On a 30 kg robot the front suspension hangs on an upright aluminium post, and this part ties the post's lower end back to the battery tub. The tub's front face is the datum. The post's rear face is 92.6 mm ahead of it, and the tie runs between them on the centreline, 92 mm above the ground. Both neighbours can be welded.

The steering unit hangs above, on a vertical axis 30 mm ahead of the tub, and ends 112 mm above the ground. Its M4 screw, with a 7 mm head, goes in from below along that axis, so screw and driver must get past. Its crank carries two tie rod screws, 70 mm ahead of the tub and 12 mm to each side, whose heads end 108.7 mm above the ground. To go on to its spline from below, the unit with its crank needs 6.5 mm of drop. Stay above 70 mm for ground clearance. The worst load is a 300 N rearward knock on one wheel, 147 mm off the centreline. It is used outdoors, and we build 30 robots a year.

A knock on one wheel both pushes the tie and bends it sideways, with 300 N × 0.147 m = 44 N m. A box section laid flat suits that: 38.1 mm wide, 19.05 high, with 3.175 mm walls. Its section modulus sideways is about 2830 mm³, so the stress is 44 100 / 2830 = 16 MPa even if the tie carries the whole moment. That is low enough for 6063 softened by the welds.

Stock tube only has to be sawn square to 92.6 mm and drilled. Lying flat, it tops out at 101.5 mm and leaves 10 mm under the steering unit and 7.2 mm under the heads of its tie rod screws. The unit can thus drop the 6.5 mm to its spline's end, with only 0.7 mm to spare.

One 9 mm hole runs straight down through both walls, 30 mm from the tub end. It passes the 7 mm screw head and its driver, and vents the tube once both ends are welded shut. It lies midway across the width, where sideways bending hardly stresses the walls.

The part in build123d (millimetres):

```python
"""Keel: the tie from tub to post. z = 0 is the tub's front face and z runs forward; y is up, from the tie's middle, 92 mm above the ground."""

from functools import cache
from build123d import *

AXLE_Y = 190
STEER_ARM = (-5, -48)
CRANK_L = 40
TIE_Y = AXLE_Y + STEER_ARM[1]
SERVO_Y = TIE_Y - CRANK_L
TUB_Y = (-76, 72)
TUBE_WALL = 3.175
POST = (63.5, 50.8)
KEEL = (38.1, 19.05)


def across(y):
    """A plane with x to the right and z up, which faces -y."""
    return Plane.XZ.offset(-y)


def discs(spots, diameter, plane=Plane.XY):
    with BuildSketch(plane) as sketch:
        with Locations(*spots):
            Circle(diameter / 2)
    return sketch.sketch


def drill(plane, spots, diameter, depth):
    """Holes that go down from the plane."""
    extrude(discs(spots, diameter, plane), -depth, mode=Mode.SUBTRACT)


def box_section(size, plane):
    with BuildSketch(plane) as section:
        Rectangle(*size)
        Rectangle(size[0] - 2 * TUBE_WALL, size[1] - 2 * TUBE_WALL, mode=Mode.SUBTRACT)
    return section.sketch


KEEL_L = AXLE_Y - POST[1] / 2 - TUB_Y[1]


@cache
def make_keel():
    with BuildPart() as keel:
        extrude(box_section(KEEL, Plane.XY), KEEL_L)
        drill(across(-KEEL[1] / 2), [(0, SERVO_Y - TUB_Y[1])], 9, KEEL[1])  # the way in for the steering unit's screw and its driver; it also vents the keel
    return keel.part


result = make_keel()
```
